This plate ties a demolition robot's slewing ring and slew motor to its welded chassis; 150 are needed a year. Measured from the slewing axis, the chassis side plates have their outer faces 158 mm to each side, and the front wall's outer face is 292 mm ahead. The fixed race has a 170 mm bore, is 250 mm across and takes twelve M10 screws on a 210 mm circle. The motor hangs below, 204 mm ahead, with an 82.55 mm pilot and two M12 bolts 106.4 mm apart across the machine. A 60 mm rotary-union housing passes through the centre, and its 18 mm lug, 35 mm behind the axis, must be kept from turning. A fixed stop block stands behind the axis between radii of 47 and 80 mm. The slew stop, 60 mm wide, hangs from the turret, straight ahead when the arm is, and meets the block's ends after 122.5 degrees of slewing either way. The arm can put about 3.7 kN m of tipping moment on the race before the whole machine tips.

Gear mesh and race both depend on this plate, so one piece carries both seats. It is 20 mm S355, laser-cut, and its seats are machined in one set-up after welding, which would otherwise pull them out of true.

A 3 mm deep seat leaves 17 mm of plate for the M10 threads. The tipping moment puts about 4 x 3.7 kN m / (12 x 0.21 m) = 5.9 kN on the worst screw. The seat's inner rim, 169.94 mm across, centres the race; an 82.6 mm bore centres the motor.

The middle is open to 154 mm, except for a tongue at the rear that carries the stop block. A notch in the tongue takes the union's lug with 1 mm of play a side, so the housing can follow the ring's run-out. Sides and front stop 4 mm inside the chassis faces, which leaves a ledge for the weld. Four 6.6 mm holes clamp the plate on the mill.

The part in CadQuery (millimetres):

```python
"""Ring plate. Seat and spigot of the slewing ring, and seat of the slew motor's SAE A pilot; a tongue in its bore carries the slew block, and its notch holds the rotary union's housing still."""

import math
import cadquery as cq

TUB_END = 432
TUB_HALF = 158
WALL_T = 10
WALL_FACE = TUB_END + WALL_T
ORBIT_BOLT = 53.2
PILOT_BORE = 82.6
SLEW_X, SLEW_RANGE = 150, (-122.5, 122.5)
RING_PLATE_T, RING_PLATE_BORE, RING_PLATE_KNEE, RING_PLATE_TAIL = 20, 154, -90, (-140, 65)
STOP_R = 64
STOP_W = 60
STOP_T = 25
STOP_LAND = 8
SEAT_DEPTH = 3
SEAT_PLAY = 0.06
INNER_SEAT_D = 256
CLAMPING_D, RING_PLATE_CLAMPS = 6.6, [(x, y) for x in (-70, 250) for y in (-135, 135)]  # holes that hold the plate on the mill
RING_BORE = 170
INNER_BOLT_R, RING_BOLTS = 105, 12
MODULE = 4
RING_TEETH = 85
PINION_TEETH = 17
PINION_X = SLEW_X + MODULE * (RING_TEETH + PINION_TEETH) / 2
SWIVEL_D = 60
SWIVEL_LUG_AT = -35
SWIVEL_LUG_D = 18
LEAD_IN = 0.5


def circle_of(r, count, start=0):
    return [(r * math.cos(a := math.radians(start + 360 * k / count)), r * math.sin(a)) for k in range(count)]


SIDES = (-1, 1)  # right, left
INNER_BOLTS = circle_of(INNER_BOLT_R, RING_BOLTS, 180 / RING_BOLTS)


def stop_wedge(margin):
    """The corners of the sector that the slew stop leaves free, widened by margin."""
    a, y = math.radians(SLEW_RANGE[1]), STOP_W / 2 - margin
    flank = [
        (r * math.cos(a) - y * math.sin(a), r * math.sin(a) + y * math.cos(a))
        for r in (STOP_R - STOP_T - STOP_LAND - 2 * margin, RING_PLATE_BORE)
    ]
    return flank + [(px, -py) for px, py in reversed(flank)]


front, half, motor = WALL_FACE - SLEW_X - 4, TUB_HALF - 4, PINION_X - SLEW_X
side = [(front, half), (RING_PLATE_KNEE, half), RING_PLATE_TAIL]
outline = side + [(x, -y) for x, y in reversed(side)]

bottom = cq.Workplane("XY", origin=(0, 0, -RING_PLATE_T / 2))
opening = (
    bottom.circle(RING_PLATE_BORE / 2).extrude(RING_PLATE_T)
    .cut(bottom.polyline(stop_wedge(STOP_LAND)).close().extrude(RING_PLATE_T))
    .union(bottom.circle(SWIVEL_D / 2 + 3).extrude(RING_PLATE_T))
    .union(bottom.center(SWIVEL_LUG_AT, 0).circle(SWIVEL_LUG_D / 2 + 1).extrude(RING_PLATE_T))
)
seat = (
    cq.Workplane("XY", origin=(0, 0, RING_PLATE_T / 2))
    .circle(INNER_SEAT_D / 2)
    .circle((RING_BORE - SEAT_PLAY) / 2)
    .extrude(-SEAT_DEPTH)
)

result = (
    bottom.polyline(outline).close().extrude(RING_PLATE_T)
    .faces(">Z").workplane(origin=(0, 0, 0))
    .pushPoints([(motor, 0)]).hole(PILOT_BORE)
    .pushPoints([(motor, s * ORBIT_BOLT) for s in SIDES]).hole(12)
    .pushPoints(INNER_BOLTS).hole(10)
    .pushPoints(RING_PLATE_CLAMPS).hole(CLAMPING_D)
    # lead-in on both sides of the pilot bore
    .edges(cq.selectors.BoxSelector((motor - 1, -1, -RING_PLATE_T), (motor + 1, 1, RING_PLATE_T)))
    .chamfer(LEAD_IN)
    .cut(opening)
    .cut(seat)
)
```
